Please design the moving membrane of a tweeter that plays from 6 to 18 kHz. It turns the push of a voice coil into air pressure, and it is the coil's only spring and only guide.

Positions are from the common axis:
- The coil's former is a film tube, 25.8 mm outside and 25.7 mm inside, glued to the membrane from below.
- The outer rim is clamped outside 35 mm diameter, in a seat with a 40.2 mm bore.
- The inner rim is clamped inside 16 mm. A spigot passes through the middle and is 8.4 mm across at the root of its fillet.

The coil pushes with up to 12 N, and the working travel is about 0.04 mm each way. The membrane must survive 0.1 mm each way without taking a set. The parts above and below will follow its shape at 0.3 mm. The coil runs hot, near 175 °C. We make 20,000 a year.

At these frequencies nearly all the force goes into accelerating mass, so the membrane has to be light, yet stiff where the coil pushes. Aluminium foil, 5052-H32 and 0.05 mm thick, weighs about 0.1 g over the free area and bears the coil's heat.

A V pressed into the foil, 3.2 mm wide and 0.4 mm deep, runs round above the former. It moves as one stiff ring. Its flat tip, about 0.45 mm wide between the creases, gives the former's edge a place to be glued.

On either side a flat band is left, 3.3 mm wide inside and 3.0 mm outside. These bands bend and hold the coil central. I estimate 55 MPa in them at 0.04 mm of travel (40 MPa on a steady tone), against 115 MPa that the foil bears for good, and yield at about 0.15 mm.

The press clamps an oversize disc and stretches the V in. The shallow depth keeps the stretch near 1.2%, and creases of 0.5 mm radius avoid tearing. The foil is then trimmed to 40 mm outside and 10 mm inside.

The model, in OpenSCAD:

```openscad
// Diaphragm. A stiff V between two flat bands, its spring and its guide; 15 W above 6 kHz bends them to 40 MPa.

$fn = 360;

COIL_D = 25.8;
FOIL = 0.05;
FOIL_D = 40;
FOIL_BORE = 10;
V_W = 3.2;
V_TIP_W = 0.6;
V_DEPTH = 0.4;
CREASE_R = 0.5;
CREASE_STEPS = 6;
V_R = (COIL_D - FOIL) / 2;

// Points of the crease arcs on the foil's underside, or on the face that lies lift above it.
function foil_creases(lift) =
    let (
        slope = atan2(2 * V_DEPTH, V_W - V_TIP_W),
        shift = lift * tan(slope / 2),
        top = V_W / 2 - shift,
        tip = V_TIP_W / 2 - shift,
        // radius, height, way of the bend, direction before and after it
        corners = [
            [V_R - top, 0, 1, 0, -slope],
            [V_R - tip, -V_DEPTH, -1, -slope, 0],
            [V_R + tip, -V_DEPTH, -1, 0, slope],
            [V_R + top, 0, 1, slope, 0]
        ]
    )
    [
        for (c = corners)
            let (
                way = c[2],
                before = c[3],
                after = c[4],
                arc_r = CREASE_R + way * lift,
                t = arc_r * tan(slope / 2),
                start = [c[0] - t * cos(before), c[1] + lift - t * sin(before)],
                centre = start - way * arc_r * [-sin(before), cos(before)]
            )
            for (i = [0 : CREASE_STEPS])
                let (a = before + (after - before) * i / CREASE_STEPS)
                centre + way * arc_r * [-sin(a), cos(a)]
    ];

function reversed(points) = [for (i = [len(points) - 1 : -1 : 0]) points[i]];

module profile() {
    polygon(concat(
        [[FOIL_BORE / 2, 0]],
        foil_creases(0),
        [[FOIL_D / 2, 0], [FOIL_D / 2, FOIL]],
        reversed(foil_creases(FOIL)),
        [[FOIL_BORE / 2, FOIL]]
    ));
}

module diaphragm() {
    rotate_extrude() profile();
}

diaphragm();
```
